This body joins an air gripper's actuator to its finger guide and takes the customer's side brackets. Datum: middle of the finger face, z towards the actuator, x along finger travel.

- Guide bars: 73 long, 41 over both, z 0 to 12. Two M4 set screws at x ±23, z 7.5 press them from −y.
- Guide plate: 68.9 × 40.9, corners R6, z 12 to 19. Four M4 screws at (±28, ±16) reach z 25.
- Cam: 51.2 across, 37 wide, sweeping z 14.5 to 18.5; it enters from the finger side.
- Actuator: seats at z 29.5, with a 31.94 × 3 spigot and a 21 mm boss 7 long. Three M4 bolts on a 43 circle at 30, 150 and 270° reach 7 mm in and pull 224 N each.
- Brackets on both ends and +y: M5 at 22 pitch, 5 mm dowel midway, 10 deep, z 23.

Room: 100 × 60 mm. Condensate possible. 1,500 a year; keep it light.

Nothing rolls or slides on this part, so it can be light: 6061, milled from flat bar and anodised against condensate. The bars set the 73 mm length. The cam sets the width: its 52 mm room inside a 54 mm block leaves 1 mm of wall on each long side. The corners are cut to an 80 mm circle.

The channel is 41.1 mm wide. The extra 0.1 mm lies on the set-screw side, so the bars seat on the opposite wall. Above it, a 69 × 41 mm pocket takes the guide plate. The round undercut starts 2 mm higher, so the cam can enter lengthwise and turn under the walls.

That leaves a 10.5 mm thick top for all the threads except the set screws', which are in the channel's −y wall. The bolt holes go through it; the guide-screw threads are blind. A 32 mm recess, 3.2 mm deep, centres the actuator without its spigot touching the floor. The tightest spot is at the end faces, where bracket threads pass 0.5 mm from the guide-screw threads.

CAD program (CadQuery, mm):

```python
"""Adapter block. Origin: the middle of the finger face."""

import math
import cadquery as cq

PITCH = {2: 0.4, 4: 0.7, 5: 0.8}  # ISO metric coarse
RUN_OUT = 2  # pitches of drilled hole under a blind thread
REAM_STOCK, REAM_RUN_OUT = 0.2, 0.6
LEAD, BREAK = 0.3, 0.1  # a lead-in chamfer, and a broken edge
BLOCK_L, BLOCK_W, BLOCK_H, BLOCK_D = 73, 54, 29.5, 80
MOUNT_THREAD, MOUNT_DEPTH = 5, 10
SIDE_PITCH, SIDE_DOWEL_D, SIDE_Z = 22, 5, BLOCK_H - 6.5
SIDE_FACES = [(0, BLOCK_L / 2), (90, BLOCK_W / 2), (180, BLOCK_L / 2)]  # direction and distance
PRELOAD_THREAD = 4
PRELOAD_PITCH = 46
BAR_PLAY = 0.1  # beside the preloaded bar, and over both bars' ends
PILOT_D = 32
PILOT_SEAT = 3.2
CENTRE_HOLE_D = 22
GUIDE_W = 41
BAR_H = 12
ROW_Z = 7.5
GUIDE_SCREW = 4
GUIDE_SCREW_X = 28
GUIDE_SCREW_Y = 16
GUIDE_THREAD_DEPTH = 7.2
HOLDER_L = 69
HOLDER_H = 7
HOLDER_R = 6
HOLDER_FLOOR = 2
CAM_ROOM_D = 52
BOLT_CIRCLE = 43
BOLT_ANGLES = (30, 150, 270)
BOLT = 4


def polar(radius, angle):
    return radius * math.cos(math.radians(angle)), radius * math.sin(math.radians(angle))


def corners(x, y):
    return [(x, y), (-x, y), (-x, -y), (x, -y)]


BOLT_SPOTS = [polar(BOLT_CIRCLE / 2, angle) for angle in BOLT_ANGLES]
GUIDE_SPOTS = corners(GUIDE_SCREW_X, GUIDE_SCREW_Y)


def side_plane(angle, distance, z):
    """An upright face that looks along the angle."""
    return cq.Workplane(cq.Plane((*polar(distance, angle), z), (*polar(1, angle + 90), 0), (*polar(1, angle), 0)))


def drilled_depth(size, thread_depth):
    return thread_depth + RUN_OUT * PITCH[size]


def tapped_hole(part, spots, size, depth):
    part = part.pushPoints(spots).hole(size, depth)
    return part.pushPoints(spots).hole(size - PITCH[size], drilled_depth(size, depth))


def reamed_hole(part, spots, d, depth, lead=LEAD):
    part = part.pushPoints(spots).cskHole(d, d + 2 * lead, 90, depth)
    return part.pushPoints(spots).hole(round(d - REAM_STOCK, 1), depth + REAM_RUN_OUT)


block = (
    cq.Workplane("XY")
    .circle(BLOCK_D / 2)
    .extrude(BLOCK_H)
    .intersect(cq.Workplane("XY").rect(BLOCK_L, BLOCK_W).extrude(BLOCK_H))
)
# channel for the guide bars
channel = (
    cq.Workplane("XY", origin=(0, -BAR_PLAY / 2, 0))
    .rect(BLOCK_D, GUIDE_W + BAR_PLAY)
    .extrude(BAR_H + BAR_PLAY)
)
block = block.cut(channel).edges("|X").edges("<Z").edges("not (<Y or >Y)").chamfer(LEAD)
# pocket for the guide holder, undercut where the cam swings
pocket = (
    cq.Workplane("XY", origin=(0, 0, BAR_H))
    .rect(HOLDER_L, GUIDE_W)
    .extrude(HOLDER_H)
    .edges("|Z")
    .fillet(HOLDER_R)
)
cam_room = (
    cq.Workplane("XY", origin=(0, 0, BAR_H + HOLDER_FLOOR))
    .circle(CAM_ROOM_D / 2)
    .extrude(HOLDER_H - HOLDER_FLOOR)
)
block = block.cut(pocket).cut(cam_room)
pocket_roof = cq.Workplane(cq.Plane((0, 0, BAR_H + HOLDER_H), (1, 0, 0), (0, 0, -1)))
block = tapped_hole(block.copyWorkplane(pocket_roof), GUIDE_SPOTS, GUIDE_SCREW, GUIDE_THREAD_DEPTH)
# seat of the actuator
top = cq.Workplane("XY", origin=(0, 0, BLOCK_H))
block = (
    block.copyWorkplane(top)
    .pushPoints([(0, 0)])
    .cboreHole(CENTRE_HOLE_D, PILOT_D, PILOT_SEAT)
    .faces(">Z")
    .edges(cq.selectors.RadiusNthSelector(0))
    .chamfer(LEAD)
    .copyWorkplane(top)
    .pushPoints(BOLT_SPOTS)
    .hole(BOLT, BLOCK_H - BAR_H - HOLDER_H)
)
# mounting patterns
for angle, distance in SIDE_FACES:
    block = block.copyWorkplane(side_plane(angle, distance, SIDE_Z))
    block = reamed_hole(block, [(0, 0)], SIDE_DOWEL_D, MOUNT_DEPTH, BREAK)
    block = tapped_hole(block, [(-SIDE_PITCH / 2, 0), (SIDE_PITCH / 2, 0)], MOUNT_THREAD, MOUNT_DEPTH)
block = (
    block.copyWorkplane(side_plane(270, BLOCK_W / 2, ROW_Z))
    .pushPoints([(-PRELOAD_PITCH / 2, 0), (PRELOAD_PITCH / 2, 0)])
    .hole(PRELOAD_THREAD, (BLOCK_W - GUIDE_W) / 2)
)

result = block
```
